This is the hard core of a floor robot's side brush; soft TPE arms are moulded round it afterwards. It goes on a vertical spindle with a hexagon 5.6 mm across flats at its root and 5.5 mm at its end, which is 15 mm above the floor and has a pilot hole for a 2.2 mm screw with a 4.2 mm head. The spindle has 0.15 mm of play up and down from there. The owner changes the brush with a screwdriver. A felt ring, 1.5 mm thick with a 7.2 mm bore, lies on top of the hub and must touch the gearbox's face 20.5 mm above the floor. The drive gives 0.03 N m, and up to 0.17 N m in a jam. The hub may hang no lower than 10 mm. Yearly need: 100,000.

The socket must fit a hexagon closely, time after time, so the hub is moulded in acetal, which is tough and slippery. Soft TPE doesn't bond to acetal, so the arms need a positive grip. Three keys, 4 mm wide, stand 2.4 mm out of the 10 mm barrel. In a jam each takes 0.17 / (3 x 0.0062) = 9 N on 3.8 mm², or 2.4 MPa.

The socket is 5.7 mm across flats at its mouth, 5.6 mm at its floor, and 4.3 mm deep. Under it, 2 mm of acetal lies between the spindle's end and the screw's head, and the head sits in a 2 mm deep pocket where threads and hair don't catch on it.

The top is at 19.3 mm. With the felt that makes 20.8 mm, so the felt is pressed by 0.3 mm while the spindle stands midway in its play, by 0.15 mm when it hangs lowest and by 0.45 mm when it is highest. The felt itself pushes the spindle down, toward the lightest squeeze, which keeps the drag low. A top at 19.1 mm would press the felt by only 0.1 mm midway, and leave it 0.05 mm clear of the gearbox when the spindle hangs 0.15 mm lower. The felt lies on the arms too, so their designer is asked to raise their top by the same 0.2 mm, to 19.3 mm. The mould's gate is on a key, where the arms cover it.

The part in CadQuery (millimetres):

```python
"""Brush hub. z = 0 is the floor."""

import cadquery as cq
import math

DRAFT = 0.6
SMALL_PASS = 2.4
BRUSH_HEX = 5.6
BRUSH_ARMS = 3
HUB_KEY_Z, HUB_TOP = 13.6, 19.3  # the felt on it is pressed by 0.15 even when the spindle hangs lowest in its play


def hub_outside():
    hub = (
        cq.Workplane("XZ")
        .polyline([(0, 11), (4.9, 11), (5, HUB_KEY_Z), (5, HUB_KEY_Z + 1.6), (4.95, HUB_TOP), (0, HUB_TOP)])
        .close()
        .revolve(360, (0, 0, 0), (0, 1, 0))
    )
    keys = (
        cq.Workplane("XY", origin=(0, 0, HUB_KEY_Z))
        .polarArray((7.4 + 4) / 2, 180, 360, BRUSH_ARMS)
        .rect(7.4 - 4, 4)
        .extrude(1.6)
    )  # keys for the arms
    return hub.union(keys)


hex_pocket = (
    cq.Workplane("XY", origin=(0, 0, HUB_TOP + 0.1))
    .polygon(6, (BRUSH_HEX + 0.1) / math.cos(math.radians(30)))
    .extrude(15 - (HUB_TOP + 0.1), taper=DRAFT)
)

hub = (
    hub_outside()
    .cut(cq.Workplane("XY", origin=(0, 0, 11)).circle(5.4 / 2).extrude(13 - 11))
    .cut(hex_pocket)
    .cut(cq.Workplane("XY", origin=(0, 0, 12)).circle(SMALL_PASS / 2).extrude(16 - 12))
)

result = hub
```
